A shelf carrier's chassis has a shallow welded box between its floor plate and a lid, 27 mm apart. Each wheel motor reaches into this box from the side, and we need the wall that closes the box round it: 4,000 a year. Measured from the carrier's centre line and the wheel axle, the wall starts at a web face 274 mm out. The motor is 80 mm square, with a round cap 58 mm across over its last 24 mm; it ends 145.5 mm out and moves 6 mm up and down. A round bearing block of 72 mm diameter stands 117 mm out and 67.5 mm ahead of the axle on both flanks. The block brings up to 12 kN into the box, which this wall shares with its neighbours. Floor, lid and web are welded to it.

The wall has to pass between a motor and a bearing block, and it has to carry shear from floor to lid. One strip of 4 mm S355, 27 mm high, is laser-cut and rolled into a U. Two bends replace two welded corners.

Inside, the U is 96 mm wide and ends 140 mm from the centre line. That leaves 8 mm beside the motor and 5.5 mm behind it.

The bearing block settles the corner. A sharp corner would lie about 25 mm from the block's centre, inside its 36 mm radius. With an inside radius of 32 mm the wall clears the block by about 3 mm.

The U is symmetrical, so one piece serves both flanks. If a single leg took the full 12 kN, its shear would be 12,000 / (27 x 4) = 111 MPa, which S355 bears.

CAD program (FreeCAD, mm):

```python
"""Well wall. Closes the chassis's box round a wheel motor.

x runs out from the carrier's centre line and z along the carrier from the wheel axle; y is up, from the wall's mid-height.
"""

import FreeCAD as App
import Part
from FreeCAD import Vector

FLOOR_Z = 30
FLOOR_T = 8
FLOOR_TOP = FLOOR_Z + FLOOR_T
WEB_X = 274
LID_Z = 65
BOX_WALL_T = 4
WELL_X, WELL_Y, WELL_BEND = 140, 48, 32  # inner faces of the wall round each wheel motor


def bent_block(x0, x1, z, radius, width):
    """A block from x0 to x1 and from -z to z, so wide along y, with its two corners at x0 rounded."""
    block = Part.makeBox(x1 - x0, width, 2 * z, Vector(x0, -width / 2, -z))
    corners = [e for e in block.Edges
               if abs(e.CenterOfMass.x - x0) < 0.01 and abs(abs(e.CenterOfMass.z) - z) < 0.01]
    return block.makeFillet(radius, corners)


width = LID_Z - FLOOR_TOP
outer = bent_block(WELL_X - BOX_WALL_T, WEB_X, WELL_Y + BOX_WALL_T, WELL_BEND + BOX_WALL_T, width)
# the inside runs out past the wall's open end
inner = bent_block(WELL_X, WEB_X + 10, WELL_Y, WELL_BEND, width)

result = outer.cut(inner)
Part.show(result)
```
